Design the bracket that holds the elbow servo on the end of a robot's upper arm, 100 a year. Measure from the elbow's axis back along the upper arm, in mm.

The servo's case is 48 wide along the axis and 30 high, and runs from 15 in front of the axis to 50 behind it. On the axis a horn 26 across stands out from each side. Both sides have M3 threads at 22 and 44 behind, 10 above and below the middle.

The arm's tube ends in a 27 mm flange, which seats 63 behind the axis. It has an 8 mm pilot, 1.5 long, and four M3 threads on a 21 mm circle.

The forearm's fork swings round all this. It is 60.5 wide inside, and its crossbar is 34 wide with its inner face 38 from the axis. From straight it folds 131 degrees one way and 49 the other. Side screws have heads 1.65 high.

The servo stalls at 16.2 N m.

A U of 5052-H32 sheet, laser-cut and bent, grips the servo's sides and puts its web on the flange. The legs are 48.3 mm apart, so the case slides in and the screws close the 0.3 mm.

Stall torque decides the thickness. Each leg passes 8.1 N m into the web and twists it. At 3 mm that is about 90 MPa of shear; at 2 mm it would be near 200, far past yield. With 3 mm legs and screw heads, 1.4 mm remains to the fork on each side.

The width is 32 mm. Folded to 131 degrees, the crossbar's edge passes 17.5 mm from the middle line, so it clears the bracket by 1.5 mm.

Eight 3.4 mm holes take the servo's screws. The web has an 8.1 mm pilot hole and four more for the flange. Each leg also has a 10 mm hole and two of 3 mm.

The part in OpenSCAD (millimetres):

```openscad
// Elbow cradle. The elbow's axis is y; x runs forward along the upper arm, so places behind the axis are negative.

$fn = 96;
eps = 0.1;

CRADLE_T = 3;       // the inside bend radius is the same
CRADLE_PLAY = 0.3;  // between the legs and the servo; the screws close it
BIG_SERVO = [65, 48, 30];
BIG_HOLES = [for (x = [-22, -44], z = [-10, 10]) [x, z]];
ELBOW_CRADLE = [63, 15, 32];
CORNER_R = 3;
FLANGE_PCD = 21;
PILOT_D = 8;
CLEAR_3 = 3.4;

function polar(radius, angle) = radius * [cos(angle), sin(angle)];

function bolt_circle(diameter, start = 45) =
    [for (k = [0:3]) polar(diameter / 2, start + 90 * k)];

module rounded(size, radius) {
    offset(r = radius) offset(delta = -radius) square(size);
}

// Holes along z, length / 2 each way from the plane XY.
module through(points, diameter, length = 600) {
    for (p = points)
        translate(p) cylinder(d = diameter, h = length, center = true);
}

// The section of a U in the plane XY: its web's outer face at x = -base, its legs open towards +x.
module channel(inner, base, thick) {
    half = inner / 2 + thick;
    difference() {
        translate([-base, -half]) rounded([base, 2 * half], 2 * thick);
        translate([-base + thick, -inner / 2]) rounded([base, inner], thick);
    }
}

// The side view of the cradle, with the corners of the legs rounded.
module side(base, end, width) {
    hull() {
        translate([-base - 1, -width / 2]) square([1, width]);
        for (y = [-1, 1])
            translate([-end - CORNER_R, y * (width / 2 - CORNER_R)]) circle(CORNER_R);
    }
}

// The pilot hole and four screw holes for a tube hub, along x in the open part.
module flange_seat() {
    rotate([90, 0, 90]) {
        through([[0, 0]], PILOT_D + 0.1);
        through(bolt_circle(FLANGE_PCD), CLEAR_3);
    }
}

// A U that holds a servo by its tail.
module end_cradle(sizes, servo, thick, screws, spares) {
    base = sizes[0];
    end = sizes[1];
    width = sizes[2];
    inner = servo[1] + CRADLE_PLAY;
    difference() {
        intersection() {
            linear_extrude(width + 2 * eps, center = true)
                channel(inner, base, thick);
            rotate([90, 0, 0])
                linear_extrude(inner + 2 * thick + 2 * eps, center = true)
                    side(base, end, width);
        }
        rotate([90, 0, 0]) {
            through(screws, CLEAR_3);
            for (spare = spares)
                through(spare[0], spare[1]);
        }
        flange_seat();
    }
}

end_cradle(ELBOW_CRADLE, BIG_SERVO, CRADLE_T, BIG_HOLES,
           [[[[-33, 0]], 10], [[[-52, 7], [-52, -7]], 3]]);
```
